- Mounting rail on the middle deck of a sewer survey float. Crews bolt extra sensors to it with M5 screws, in places that change from job to job.
- Datum: x aft from the deck's bow edge, y to starboard from the centreline, z up from the deck.
- The deck is flat here. Hatches that must lift off end at x 566 and begin again at x 838.
- A mast's support block, 86 long and 20 high, is fixed against the rail's inboard face at y -73.5, centred on x 659.
- A lidar hangs over the rail, its lowest point at z 72.
- Load: 2 kg of sensors, 20 N.
- Wet, with sewage splash. It must drain. Five a year.

Sensors of unknown shape call for a plain grid of holes on two faces. A channel gives that: an upright web for side mounting, a top flange for things that sit on it, and a bottom flange to weld down. It opens outboard, so nuts can be reached and water runs out.

- **Length.** 260 mm, from x 572 to 832, leaves 6 mm to each hatch.
- **Section.** 36 high and 20.5 wide in 2.5 mm 5052-H32, well below the lidar.
- **Holes.** Eight of 5.5 mm at 30 mm pitch in the web, 21.5 up, and eight in the top flange, 13 from the web's face. They are laser-cut in the flat, before bending.
- **Web.** Its flat inboard face gives the mast's block something to be welded to. The block masks the lower edge of three web holes, which are lost to sensors; the top holes stay free.

The model, in CadQuery:

```python
"""Port mid rail. The origin is the foot of its web's inboard face at the fore end: x 572, y -73.5, z 0 from the float's datum."""

import cadquery as cq

SKIN = 2.5
BEND_R = 2.5
CLEAR = {3: 3.4, 4: 4.5, 5: 5.5, 6: 6.6}
RAIL_H = 36
RAIL_W = 20.5
RAIL_PITCH = 30
RAIL_WEB_HOLE = 21.5
RAIL_TOP_HOLE = 13
MID_RAIL = dict(x=572, length=260, first=17, holes=8)


def rail(sizes):
    """A channel with its web's outer face on y = 0 and its flanges toward -y."""
    holes = [sizes["first"] + k * RAIL_PITCH for k in range(sizes["holes"])]
    inside = (
        cq.Workplane("XY", origin=(0, -RAIL_W, SKIN))
        .box(sizes["length"], RAIL_W - SKIN, RAIL_H - 2 * SKIN, centered=False)
        .edges("|X and >Y")
        .fillet(BEND_R)
    )
    channel = (
        cq.Workplane("XY", origin=(0, -RAIL_W, 0))
        .box(sizes["length"], RAIL_W, RAIL_H, centered=False)
        .edges("|X and >Y")
        .fillet(BEND_R + SKIN)
        .cut(inside)
    )
    web_holes = (
        cq.Workplane("XZ")
        .pushPoints([(x, RAIL_WEB_HOLE) for x in holes])
        .circle(CLEAR[5] / 2)
        .extrude(SKIN)
    )
    top_holes = (
        cq.Workplane("XY", origin=(0, 0, RAIL_H))
        .pushPoints([(x, -RAIL_TOP_HOLE) for x in holes])
        .circle(CLEAR[5] / 2)
        .extrude(-SKIN)
    )
    return channel.cut(web_holes).cut(top_holes)


result = rail(MID_RAIL)
```
